We need something soft between the patient's hip, knee or ankle bone and the metal arm that turns beside it on a walking exoskeleton. It sits on the arm's flat round face, centred on the joint axis. Below the axis, a wall of 21 mm radius stands 5 mm up from that face, and the pad must stand proud of it so that bone never meets metal. Six M4 screw heads are sunk below the face on a 40 mm circle; they are tightened first and seldom touched again. The pad turns with the arm, sees sweat and light pressure through clothing, and must stay put. 90 a year.

A plain disc of foam does this. It is 8 mm thick, so it stands 3 mm above the 5 mm wall and the bone meets foam first. At 40 mm across it leaves 1 mm to the wall, enough to drop it in by hand and see that it is centred.

It is cut from flat sheet with no holes or steps, and glued to the arm's face. It overlaps the inner half of the screw heads' recesses, so it goes on after the screws and is peeled off and replaced if the arm has to be unscrewed. Being round, it can't be fitted the wrong way, and one pad serves every joint.

CAD program (CadQuery, mm):

```python
"""Joint pad."""

import cadquery as cq

JOINT_PAD_D = 40
JOINT_PAD_T = 8

result = cq.Workplane("XY").circle(JOINT_PAD_D / 2).extrude(JOINT_PAD_T)
```
